A small rolling robot of 125 g needs its outer wheel, a closed soft band that four lines from a hanging core pull from round to oval and let spring back as it rolls on indoor floors. The lines pull inward in the band's middle plane, a quarter of the band apart, with up to 4 N each, or 24 N if a winch jams; about 163 mm lies between opposite anchors when round, and one pair closes by some 10 mm while the other opens. Each line's anchor needs a flat 6 mm long and two M2 countersunk screws with 3.5 mm heads, 29 mm either side of the middle plane and flush with the tread; the robot may be 200 mm high and 80 mm wide, and five bands are needed a year.

The band is both wheel and return spring, so stiffness settles it. Polypropylene 1 mm thick takes about 0.9 N to pull a free ring 10 mm out of round. At 2 mm that is eight times as much, beyond the 4 N; at 0.5 mm the ring would collapse under the robot's weight. Whether the band stands a jammed winch's 24 N is to be tested.

The width of 70 mm leaves 6 mm from each screw to the rim. One strip is laser-cut, rolled hot and set round, so no mould is needed for five a year. Its ends overlap by about 6 mm under one anchor and are welded there, and that anchor's screws pass through both layers. The inner end steps in by 1.02 mm through two bends of about 30°, which keeps the tread smooth.

The eight 2.2 mm holes are drilled after welding, so the lapped pair line up. Their 90° countersinks go 0.65 mm deep, within the 1 mm wall.

The model, in FreeCAD:

```python
"""Shell band, drawn pulled oval, 178 mm by 145 mm over the tread, which is further than the lines pull it in rolling. It is set round, about 167 mm across when free."""

import math
import FreeCAD as App
import Part
from FreeCAD import Vector

SHELL_W = 70
SHELL_T = 1
SEAT = 6  # flat under each anchor, and length of the lap
FLANK_R, FLANK_A = 190, 8  # outer radius and angle of the slack curve beside a hauled anchor
LAND = 1.2  # flat between two rolled curves
SHOULDER_R = 68
SHOULDER_A = 90 - FLANK_A
FLANK_SIN, FLANK_COS = math.sin(math.radians(FLANK_A)), math.cos(math.radians(FLANK_A))
SHORT_R = SEAT / 2 + SHOULDER_R * FLANK_COS + LAND * FLANK_SIN + FLANK_R * (1 - FLANK_COS)
LONG_R = SEAT / 2 + FLANK_R * FLANK_SIN + LAND * FLANK_COS + SHOULDER_R * (1 - FLANK_SIN)
LAP_GAP = 0.02
JOGGLE_R, JOGGLE_A, JOGGLE_BACK = 1.5, 30, 3.5  # the inner end steps in, so that the tread has no step
ANCHOR_Y = SHELL_W / 2 - 6
ANCHOR_HOLE = 2.2
ANCHOR_HEAD = 3.5  # JCIS 10-70 type 3 countersunk head, flush with the tread
WIRES = {1: 90, 2: 0, 3: 270, 4: 180}  # direction of each line


def band_runs():
    """The middle of the strip, from its outer end round to its inner one: (radius, angle), or (None, length) for a flat."""
    shoulder, flank, land, seat = (SHOULDER_R - SHELL_T / 2, SHOULDER_A), (FLANK_R - SHELL_T / 2, FLANK_A), (None, LAND), (None, SEAT)
    half = [seat, shoulder, land, flank, seat, flank, land, shoulder]
    back, up = math.radians(JOGGLE_BACK), math.radians(JOGGLE_A)
    rise = shoulder[0] * (1 - math.cos(back)) - LAND * math.sin(back) + JOGGLE_R * (1 + math.cos(back) - 2 * math.cos(up))
    slant = (SHELL_T + LAP_GAP - rise) / math.sin(up)
    lap = SEAT + (shoulder[0] - JOGGLE_R) * math.sin(back) - LAND * math.cos(back) - 2 * JOGGLE_R * math.sin(up) - slant * math.cos(up)
    return [*half, *half[:-1], (shoulder[0], SHOULDER_A - JOGGLE_BACK), land, (JOGGLE_R, JOGGLE_BACK + JOGGLE_A), (None, slant), (JOGGLE_R, -JOGGLE_A), (None, lap)]


def tread(n):
    """The tread at an anchor: z inward, y along the axis."""
    turn = App.Placement(Vector(0, 0, 0), App.Rotation(Vector(0, 0, 1), WIRES[n]))
    facing = App.Rotation(Vector(0, -1, 0), Vector(0, 0, 1), Vector(-1, 0, 0), "ZXY")
    return turn * App.Placement(Vector(LONG_R if n % 2 else SHORT_R, 0, 0), facing)


def anchor_holes():
    return [tread(n) * App.Placement(Vector(0, y, 0), App.Rotation()) for n in WIRES for y in (-ANCHOR_Y, ANCHOR_Y)]


faces, starts, ends = [], [], []  # edges of the outer and inner face, and their end points
for inset in (-SHELL_T / 2, SHELL_T / 2):
    here, heading = Vector(-SEAT / 2, SHELL_T / 2 + inset - LONG_R, -SHELL_W / 2), Vector(1, 0, 0)
    starts.append(here)
    edges = []
    for radius, size in band_runs():
        if radius:
            side = math.copysign(1, size)
            spoke = Vector(heading.y, -heading.x, 0) * (side * (radius - inset * side))  # from the centre of the curve
            centre = here - spoke
            half_turn = App.Rotation(Vector(0, 0, 1), size / 2)
            full_turn = App.Rotation(Vector(0, 0, 1), size)
            there = centre + full_turn.multVec(spoke)
            edges.append(Part.Arc(here, centre + half_turn.multVec(spoke), there).toShape())
            heading = full_turn.multVec(heading)
        else:
            there = here + heading * size
            edges.append(Part.LineSegment(here, there).toShape())
        here = there
    ends.append(here)
    faces.append(edges)
outer, inner = faces
start_edge = Part.LineSegment(*starts).toShape()
end_edge = Part.LineSegment(*ends).toShape()
profile = Part.Face(Part.Wire([*outer, end_edge, *reversed(inner), start_edge]))
band = profile.extrude(Vector(0, 0, SHELL_W))

sink = (ANCHOR_HEAD - ANCHOR_HOLE) / 2  # depth of the 90 degree countersink
drill = Part.makeCone(ANCHOR_HEAD / 2, ANCHOR_HOLE / 2, sink).fuse(
    Part.makeCylinder(ANCHOR_HOLE / 2, 3 * SHELL_T - sink, Vector(0, 0, sink))
)
for hole in anchor_holes():
    band = band.cut(drill.transformed(hole.toMatrix()))

result = band
Part.show(result)
```
